The wrist of a hand-guided robot arm is closed by a cover that also carries a signal lamp and a push button. Heights are from the housing's machined rim.

- Rim: 152.7 mm outside, opening 126.7 mm. Six M4 threads on a 140.7 mm circle, at −58, 0, 58, 128, 180 and 232°.
- Under the cover lies a soft gasket that must be squeezed to 1.3 mm, no more and no less.
- Inside, a loop of wires rises to about 75 mm above the rim.
- The lamp has an M16 × 1 thread and a 30 mm head, the button an M12 × 1 thread and a 14 mm head. Both reach 14 mm in and seal on a flat face of their own. They should be seen and pressed from above.
- People touch it and knock against it; it is hosed down, IP67.
- 1,000 covers a year, without a permanent mould.

The wire loop sets the height. With it inside, and lamp and button reaching 14 mm down from the top, the cover stands 102 mm high on its gasket, which puts the crown 103.3 mm above the rim. It narrows from the rim to a flat crown of 50 mm, which just holds both heads side by side.

A deep, rounded shell in small numbers suits sand casting in A356. The wall is 3.5 mm round the screw pockets and nearly 4 mm low on the shell, and thickens to about 6 mm near the crown. The crown is 6 mm thick, so it can be faced for the two seals and tapped directly.

The screws sit in scooped pockets on a 4 mm lip, out of the way of hands and sleeves. The pockets have 2.5° of draft so that the pattern draws. Under each screw a foot projects 1.3 mm and lands on the housing's metal. The gasket is then squeezed to exactly that gap however hard the screw is tightened. Rim, feet and crown are machined, the rest is painted.

CAD program (FreeCAD, mm):

```python
"""Wrist cover. z = 0 is the underside of its lip, 1.3 above the housing's rim; the feet reach down to the rim."""

import math
import FreeCAD as App
import Part
from FreeCAD import Vector

CLEAR = {2.5: 2.9, 3: 3.4, 4: 4.5, 5: 5.5, 6: 6.6, 8: 9, 12: 14}
BALL, CUT, HEIGHT, SCREW, SCOOP = 81, 27, 102, 4, 9.5
POCKETS = ((-58, 0, 58), (128,), (180,), (232,))
WRIST_COVER_ROWS = ((20, 71, -1), (42, 62, -4), (65, 52, -9), (85, 42, -13), (97, 33, -13), (102, 25, -11))  # height, radius, shift
WALL = 5.5
COVER_WALL = 3.5
COVER_LIP = 4
GASKET = 1.3
SPOTFACE = 0.5
POCKET_SPREAD = 2.5
POCKET_FLARE = 6
POCKET_DRAFT = 2.5
POCKET_CORNER = 1.5
LAMP, RESUME, CROWN = (-15, -5), (-5, 15), 6  # on the wrist cover's flat crown

rim_radius = math.sqrt(BALL ** 2 - CUT ** 2)
screw_radius = rim_radius - SCREW - 2
foot_width = SCREW + 2.5


def polar(r, angle, z=0):
    return Vector(r * math.cos(math.radians(angle)), r * math.sin(math.radians(angle)), z)


def cover_body(wall=0):
    """A cover, standing on its gasket; with a wall, the room inside."""
    rim, height = rim_radius - 1.4 * wall, HEIGHT - (CROWN if wall else 0)
    circles = []
    for z, radius, shift in ((0, rim + wall, 0), *WRIST_COVER_ROWS):
        circles.append(Part.Wire(Part.makeCircle(radius - wall, Vector(shift, 0, z * height / HEIGHT))))
    return Part.makeLoft(circles, True, False, False, 8)


def screw_pockets(wall=0):
    """The pockets in which a cover's screws sit; with a wall, what lies round them."""
    floor, far = -WALL if wall else COVER_LIP + SPOTFACE, rim_radius + 10
    scoops = []
    for pocket in POCKETS:
        first, last, sections = pocket[0] - POCKET_SPREAD, pocket[-1] + POCKET_SPREAD, []
        middle = (first + last) / 2
        for z in (floor, HEIGHT + 1):
            a, b, c = (polar(screw_radius, angle, z) for angle in (first, middle, last))
            d, e, f = (polar(far, angle, z) for angle in (last + POCKET_FLARE, middle, first - POCKET_FLARE))
            outline = Part.Wire([
                Part.Arc(a, b, c).toShape(),
                Part.LineSegment(c, d).toShape(),
                Part.Arc(d, e, f).toShape(),
                Part.LineSegment(f, a).toShape(),
            ])
            amount = SCOOP + wall + (z - COVER_LIP) * math.tan(math.radians(POCKET_DRAFT))
            sections.append(Part.Face(outline).makeOffset2D(amount).Wires[0])
        scoop = Part.makeLoft(sections, True, True)
        bottom = [edge for edge in scoop.Edges if edge.CenterOfMass.z < floor + 0.01]
        scoops.append(scoop.makeFillet(POCKET_CORNER, bottom))
    return scoops


def cover_shape(wall=0):
    return cover_body(wall).cut(screw_pockets(wall))


def cover_feet():
    """Under each screw a foot stands on the housing, in a notch of the gasket"""
    half, end = foot_width / 2, rim_radius + SCREW
    a, b = Vector(screw_radius, half, 0), Vector(screw_radius, -half, 0)
    foot = Part.Face(Part.Wire([
        Part.Arc(a, Vector(screw_radius - half, 0, 0), b).toShape(),
        Part.LineSegment(b, Vector(end, -half, 0)).toShape(),
        Part.LineSegment(Vector(end, -half, 0), Vector(end, half, 0)).toShape(),
        Part.LineSegment(Vector(end, half, 0), a).toShape(),
    ]))
    return [foot.rotated(Vector(0, 0, 0), Vector(0, 0, 1), angle) for pocket in POCKETS for angle in pocket]


cover = cover_shape().cut(cover_shape(COVER_WALL)).removeSplitter()

underside = min(cover.Faces, key=lambda face: face.CenterOfMass.z)
feet = [underside.common(foot).Faces[0].extrude(Vector(0, 0, -GASKET)) for foot in cover_feet()]
cover = cover.fuse(feet).removeSplitter()

holes = []
for pocket in POCKETS:
    for angle in pocket:
        holes.append(Part.makeCylinder(CLEAR[SCREW] / 2, GASKET + COVER_LIP + SPOTFACE, polar(screw_radius, angle, -GASKET)))
        holes.append(Part.makeCylinder(SCREW + 0.25, SPOTFACE, polar(screw_radius, angle, COVER_LIP)))
for spot, d in ((LAMP, 16), (RESUME, 12)):
    holes.append(Part.makeCylinder(d / 2, CROWN, Vector(*spot, HEIGHT - CROWN)))

result = cover.cut(holes).removeSplitter()
Part.show(result)
```
